Two adjustable struts steady the front of a drill rig's bed. Each stands on a hinge at the deck, and this part is that hinge's axle.

- The strut's foot is 45 mm wide, with a 25 mm bore.
- It sits between two lugs, each 20 mm thick with a 25 mm hole, that stand 46 mm apart.
- The strut swings through about 14 degrees over the bed's full tilt, and is otherwise still.
- It pushes or pulls with up to about 85 kN.
- The axle must go in from the outer side by hand, and come out again with simple tools after months in mud.
- It must not wander out in either direction.
- 240 a year.

Shear is easy: 85 kN over two sections of 24.8 mm is 88 MPa. Bending is not. Half the load acts about 22 mm from the middle of each lug, which gives roughly 600 MPa. S355 would take a set, and so would soft-annealed alloy steel, so the pin is turned from 42CrMo4 bar, quenched and tempered, which yields at 750 MPa or more.

The shank is 24.8 mm, 0.2 under the holes, so it still slides in when the two lugs aren't quite in line. The hinge moves too little to need a bush.

A head 35 mm across and 6 mm thick stops it on the outer side. The two lugs and their gap measure 86 mm, and just beyond them a groove of 23.9 mm takes a standard retaining ring for 25 mm shafts. The end runs on a few millimetres to back the groove, with a 1.5 mm chamfer to find the second lug. With the ring off, the pin can be driven out from that end.

The part in CadQuery (millimetres):

```python
"""Foot pin."""

import cadquery as cq

LUG_T = 20
LEG_HEAD_D = 45
FOOT_PIN_D = 25

CIRCLIPS = {25: (23.9, 1.2, 33), 40: (37.5, 1.75, 48), 60: (57, 2, 70)}  # DIN 471: groove, thickness, outside
diameter = FOOT_PIN_D
grip = LEG_HEAD_D + 1 + 2 * LUG_T
head = 6

groove, width, _ = CIRCLIPS[diameter]
shank, end = diameter - 0.2, grip + width + 6
head_r = (diameter + 10) / 2

result = (
    cq.Workplane("XZ")
    .moveTo(0, -head)
    .lineTo(head_r - 1, -head)
    .lineTo(head_r, -head + 1)
    .lineTo(head_r, 0)
    .lineTo(shank / 2, 0)
    .lineTo(shank / 2, grip + 0.5)
    .lineTo(groove / 2, grip + 0.5)
    .lineTo(groove / 2, grip + 0.65 + width)
    .lineTo(shank / 2, grip + 0.65 + width)
    .lineTo(shank / 2, end - 1.5)
    .lineTo(shank / 2 - 1.5, end)
    .lineTo(0, end)
    .close()
    .revolve(360, (0, 0), (0, 1))
)
```
